- Needed: the turning centre of a crawler's idler wheel, 10 a year.
- Datum: the belt's mid-plane, on the wheel's axis.
- Two running discs, 8 mm thick, have their inner faces 26 mm either side. Each has a 50.3 mm bore and four 9 mm holes on a 68 mm circle.
- The belt's guide horns pass between the discs and reach in to a radius of 66 mm.
- Two 6003 bearings (17 x 35 x 10) sit on a fixed axle with their outer faces 50 mm either side. Its collar between them is 21 mm in diameter.
- A 22 x 35 x 7 lip seal lies outside each bearing; fixed mud shields start at 63 mm.
- Radial load 1.8 kN working, 3.2 kN peak, at 50 rpm.
- Mud and hosing.

Soil wears the discs, not the hub, so the hub can be 6061, turned and bored from each end and anodised.

The barrel is 50 mm in diameter and centres both discs. Two 84 mm flanges, with outer faces 52 mm apart, back them. They are 12 mm thick, which gives the M8 threads one and a half diameters, and they stay 24 mm inside the horns' tips.

Bearing and seal share an outside diameter of 35 mm, so one seat of 34.98 mm at each end takes both. It presses the bearing's outer ring and leaves 7.5 mm of wall. Between the seats a 28 mm bore clears the axle's collar. The shoulders are 79.7 mm apart where the bearings' inner faces are 80, so the second bearing to be pressed in stops on the axle's collar, 0.3 mm short of its shoulder, and the pair can't be jammed. The hub is 124 mm long and ends 1 mm short of each mud shield.

CAD program (FreeCAD, mm):

```python
"""Idler hub. A flange for each disc; the belt's horns pass between them."""

import math
import FreeCAD as App
import Part
from FreeCAD import Vector

EDGE = 0.5  # lead-in on shaft ends and bores
BALL_FIT = 0.02
ROLLER_GROOVE = 52
ROLLER_W = 100
ROLLER_BORE = 28
BALL_OD = 35
BALL_W = 10
ROLLER_SEAT, BALL_FLOAT = BALL_OD - BALL_FIT, 0.3  # the second bearing stops on the axle's collar, this far short of the hub's shoulder
LAND_L = 13
SHIELD_GAP = 1
HUB_L = ROLLER_W + 2 * (LAND_L - SHIELD_GAP)
HUB_SHOULDER = (ROLLER_W - BALL_FLOAT) / 2 - BALL_W
DISC_PILOT = 50
DISC_PCD = 68
HUB_FLANGE = 84
HUB_FLANGE_T = 12


def ring(diameter, count=4, start=45):
    """Points on a bolt circle."""
    turns = [math.radians(start + 360 * k / count) for k in range(count)]
    return [(diameter / 2 * math.cos(turn), diameter / 2 * math.sin(turn)) for turn in turns]


def revolved(*points):
    """A round body from its half section, given as (radius, z)."""
    corners = [Vector(r, 0, z) for r, z in points]
    section = Part.Face(Part.makePolygon(corners + corners[:1]))
    return section.revolve(Vector(0, 0, 0), Vector(0, 0, 1), 360)


def bearing_bores():
    """The room in a roller or idler hub: at each end a seat for a 6003 and the lip seal outside it, and a clear bore between."""
    half, seat = HUB_L / 2, ROLLER_SEAT / 2
    end = [(ROLLER_BORE / 2, HUB_SHOULDER), (seat, HUB_SHOULDER), (seat, half - EDGE), (seat + EDGE, half), (0, half)]
    return revolved(*end, *[(r, -z) for r, z in reversed(end)])


hub = Part.makeCylinder(DISC_PILOT / 2, HUB_L, Vector(0, 0, -HUB_L / 2))
hub = hub.makeChamfer(EDGE, [e for e in hub.Edges if isinstance(e.Curve, Part.Circle)])
flanges = [
    Part.makeCylinder(HUB_FLANGE / 2, HUB_FLANGE_T, Vector(0, 0, side * (ROLLER_GROOVE - HUB_FLANGE_T) / 2 - HUB_FLANGE_T / 2))
    for side in (-1, 1)
]
hub = hub.multiFuse(flanges).removeSplitter()
hub = hub.cut(bearing_bores())
for x, y in ring(DISC_PCD):
    hub = hub.cut(Part.makeCylinder(4, HUB_L, Vector(x, y, -HUB_L / 2)))

result = hub
Part.show(result)
```
